- Rear cover of a robot's torso; it comes off for access to cables.
- Datum: column axis, y to the back, heights z from the floor; mm.
- Fixing: a spine plate, rear face at y = 38, M4 threads at x = ±36, z = 1160 and 1262.
- Front cover: meets this one at y = 0, from z = 1042 to 1370.
- Abdomen cover: its open top, 172 wide and reaching back to y = 58, meets this one's floor at z = 1042. The spine and the cables pass up through it.
- Arms, at z = 1233 on both sides: a fixed flange, 146 diameter, from x = 80 to 92; then a foot of 94 diameter; from x = 165 outward a turning barrel of up to 101.
- Neck: 66 diameter, on the column axis. The bowed chin sweeps down to z = 1354 within 46 of the axis, rising to 1372 at 67.
- Two 5 mm cables leave at x = −100, z = 1160, through a grommet for a 20 mm hole in a 3 mm wall.
- Load: a hand's push. Indoors. 50 a year.

A large, faceted cover in small numbers is a case for PA12 powder printing, here painted. The wall is 3 mm, which also suits the grommet; where the shoulders start to slope, at z = 1320, it thins to 2 mm, which still prints.

The back face lies 80 mm behind the axis. Its inside, at 77 mm, passes the 146 mm arm flange with 4 mm to spare. Each side ends in half of a 110 mm opening, 4.5 mm clear of the turning barrel. Left solid, the surrounds of these openings, from x = 142 to 170, would be 11 mm thick at the least and over 30 mm at the corners, about 150 g a side. Such lumps hold heat in the powder, sink, and pull the thin wall out of shape. So they are hollowed to the same 3 mm wall, and stay open to the inside, where the loose powder comes out.

Four 14 mm bosses reach in from the back wall to the spine plate. Each is counterbored until 4 mm remains under the head, so short M4 screws do, and the push of a hand goes straight to the spine.

The collar leaves 80 mm for the neck, and its top is dished 18 mm deep for the chin. The edge stops 0.25 mm short of the middle plane, which gives an even seam. The raised shoulder straps are styling. Solid, they would be up to 14 mm thick and 26 mm wide, so they too are hollowed, from below, to a 3 mm wall.

The model, in FreeCAD:

```python
"""Back."""

import math
import FreeCAD as App
import Part
from FreeCAD import Vector

CLEARANCE = {2: 2.4, 2.5: 2.9, 3: 3.4, 4: 4.5, 5: 5.5, 6: 6.6, 8: 9}
COUNTERBORE = {2: 4.4, 2.5: 5.5, 3: 6, 4: 8, 5: 9.5, 6: 11, 8: 14.5}
GROMMET_HOLE = 20
ABDOMEN_ROWS = [(954, 76, 54, 50, 60, 6), (962, 82, 58, 54, 66, 6), (1042, 86, 63, 58, 70, 6)]
RIB_ROWS = [(1042, 118, 84, 74, 40, 8), (1132, 137, 93, 75, 40, 8)]
CHEST_ROWS = [(1132, 141, 96, 78, 80, 8), (1138, 145, 99, 80, 84, 8), (1295, 145, 99, 80, 84, 8), (1320, 138, 88, 76, 78, 8), (1346, 108, 62, 62, 60, 8)]
CHEST_SWEEP = 0.3  # how fast the front falls back beside its flat
SHELL, BACK_GROMMET = 3, (-100, 1160)
SOCKET_X, SOCKET_ROOT, SOCKET_END, SOCKET_BORE = (140, 170), (78, 78), (68, 66), 110
COLLAR_ROWS = [(1340, 70, 58, 60, 40, 12), (1370, 60, 48, 54, 32, 12)]
COLLAR_DISH = (46, 67, 18)  # in its top, two radii and depth: the bowed chin swings through it as the head turns
STRAP = [(-92, 1272), (-104, 1274), (-104, 1300), (-92, 1330), (-64, 1357), (30, 1357), (56, 1344), (-58, 1340)]  # over each shoulder, y and z
STRAP_X = (66, 92)
STRAP_ROOM = [(-1, 1340), (-1, 1354), (29, 1354), (57, 1340)]  # the hollow under a strap's rear part, y and z
SPINE_Y = 28
SPINE_T = 10
NECK_D = 66
SHOULDER_Z = 1233
X = Vector(1, 0, 0)
Y = Vector(0, 1, 0)
SIDES = (-1, 1)


def both(size, about=0):
    return (about - size, about + size)


def block(xs, ys, zs):
    """A block between three pairs of coordinates."""
    return Part.makeBox(abs(xs[1] - xs[0]), abs(ys[1] - ys[0]), abs(zs[1] - zs[0]), Vector(min(xs), min(ys), min(zs)))


def outline_of(corners, z):
    """A level wire through corners (x, y, radius)."""
    points = [Vector(x, y, z) for x, y, _ in corners]
    arcs = []
    for k, p in enumerate(points):
        r = corners[k][2]
        before = (points[k - 1] - p).normalize()
        after = (points[(k + 1) % len(points)] - p).normalize()
        middle = (before + after).normalize()
        half_angle = before.getAngle(after) / 2
        run = r / math.tan(half_angle)
        arcs.append((p + before * run, p + middle * (r / math.sin(half_angle) - r), p + after * run))
    edges = []
    for k, (start, mid, end) in enumerate(arcs):
        edges.append(Part.Arc(start, mid, end).toShape())
        edges.append(Part.LineSegment(end, arcs[(k + 1) % len(arcs)][0]).toShape())
    return Part.Wire(edges)


def mirrored(half):
    """The corners of one half, then those of the other."""
    return [*half, *[(-u, *rest) for u, *rest in half[::-1] if u]]


def side_outline(corners, x):
    """A closed wire through corners (y, z) at x."""
    points = [Vector(x, y, z) for y, z in corners]
    return Part.makePolygon(points + points[:1])


def side_prism(corners, x0, x1):
    return Part.Face(side_outline(corners, x0)).extrude(Vector(x1 - x0, 0, 0))


SPINE_OUT = SPINE_Y + SPINE_T
BACK_SCREWS = [(x, z) for x in both(36) for z in (1160, 1262)]


def faceted(rows, wall=0, ends=(0, 0), sweep=CHEST_SWEEP):
    """A body through rows; with a wall, the room inside it, its first and last rows shifted by ends."""
    sections = []
    for k, (z, half, front, back, flat, r) in enumerate(rows):
        z += ends[0] * (k == 0) + ends[1] * (k == len(rows) - 1)
        fall, corner = (half - flat) * sweep, (half - flat) * max(sweep, 0.3) + 2
        half, front, back, flat, r = half - wall, front - wall, back - wall, flat - wall / 4, r - wall
        sections.append(outline_of(mirrored([(flat, -front, r), (half, fall - front, r), (half, back - corner, r), (half - corner, back, r)]), z))
    return Part.makeLoft(sections, True, True)


def octagon(x, half_y, half_z, corner=26):
    return side_outline(mirrored([(half_y - corner, SHOULDER_Z - half_z), (half_y, SHOULDER_Z - half_z + corner / 2), (half_y, SHOULDER_Z + half_z - corner), (half_y - corner, SHOULDER_Z + half_z)]), x)


def collar_dish(top):
    r0, r1, depth = COLLAR_DISH
    return Part.makeCone(r0, r1, depth, Vector(0, 0, top - depth))


def torso_shell():
    collar_z, collar_top = COLLAR_ROWS[0][0], COLLAR_ROWS[1][0]
    shell = faceted(RIB_ROWS).fuse(faceted(CHEST_ROWS)).removeSplitter()
    shell = shell.fuse(faceted(COLLAR_ROWS, sweep=0.9)).removeSplitter()
    for side in SIDES:
        socket = Part.makeLoft([octagon(side * SOCKET_X[0], *SOCKET_ROOT), octagon(side * SOCKET_X[1], *SOCKET_END)], True, True)
        shell = shell.fuse(socket).removeSplitter()
        shell = shell.fuse(side_prism(STRAP, side * STRAP_X[0], side * STRAP_X[1])).removeSplitter()
    shell = shell.cut(faceted(RIB_ROWS, SHELL, (SHELL, SHELL)))
    shell = shell.cut(faceted(CHEST_ROWS, SHELL, (SHELL, -SHELL)))
    shell = shell.cut(faceted(COLLAR_ROWS, SHELL, (0, -SHELL), 0.9).cut(collar_dish(collar_top - SHELL)))
    shell = shell.cut(collar_dish(collar_top))
    opening = block(both(ABDOMEN_ROWS[-1][1] - 8), both(ABDOMEN_ROWS[-1][3] - 8), both(SHELL + 1, RIB_ROWS[0][0]))
    opening = opening.makeFillet(8, [e for e in opening.Edges if e.BoundBox.ZLength > 1])
    shell = shell.cut(opening)
    shell = shell.cut(Part.makeCylinder(SOCKET_BORE / 2, 2 * SOCKET_X[1], Vector(-SOCKET_X[1], 0, SHOULDER_Z), X))
    shell = shell.cut(Part.makeCylinder((NECK_D + 14) / 2, collar_top - collar_z, Vector(0, 0, collar_z)))
    chest_top = CHEST_ROWS[-1][0]
    dip = side_prism([(-70, chest_top + 2), (-20, chest_top + 2), (10, collar_top + 1), (-70, collar_top + 1)], -48, 48)
    return shell.cut(dip).removeSplitter()  # the collar dips under the chin


outside = CHEST_ROWS[1][3]
back = torso_shell().common(block(both(200), (0.25, 120), (1000, 1400)))
for side in SIDES:
    # the hollow round the arm's opening; with the shift along x, 2.2 leaves a wall of 3 square to the slopes
    hollow = Part.makeLoft([octagon(side * (x - SHELL), half_y - 2.2, half_z - 2.2, 24.5) for x, (half_y, half_z) in zip(SOCKET_X, (SOCKET_ROOT, SOCKET_END))], True, True)
    hollow = hollow.cut(block((side * 130, side * (SOCKET_X[0] + SHELL)), (60, 80), both(80, SHOULDER_Z)))  # keeps the wall where the root stands out past the rear corner
    back = back.cut(hollow)
    back = back.cut(side_prism(STRAP_ROOM, side * (STRAP_X[0] + SHELL), side * (STRAP_X[1] - SHELL)))
for x, z in BACK_SCREWS:
    back = back.fuse(Part.makeCylinder(7, outside - 1 - SPINE_OUT, Vector(x, SPINE_OUT, z), Y))
back = back.removeSplitter()
for x, z in BACK_SCREWS:
    back = back.cut(Part.makeCylinder(CLEARANCE[4] / 2, outside - SPINE_OUT, Vector(x, SPINE_OUT, z), Y))
    back = back.cut(Part.makeCylinder(COUNTERBORE[4] / 2, outside - SPINE_OUT - 4, Vector(x, SPINE_OUT + 4, z), Y))
back = back.cut(Part.makeCylinder(GROMMET_HOLE / 2, SHELL, Vector(BACK_GROMMET[0], outside - SHELL, BACK_GROMMET[1]), Y))

result = back.removeSplitter()
Part.show(result)
```
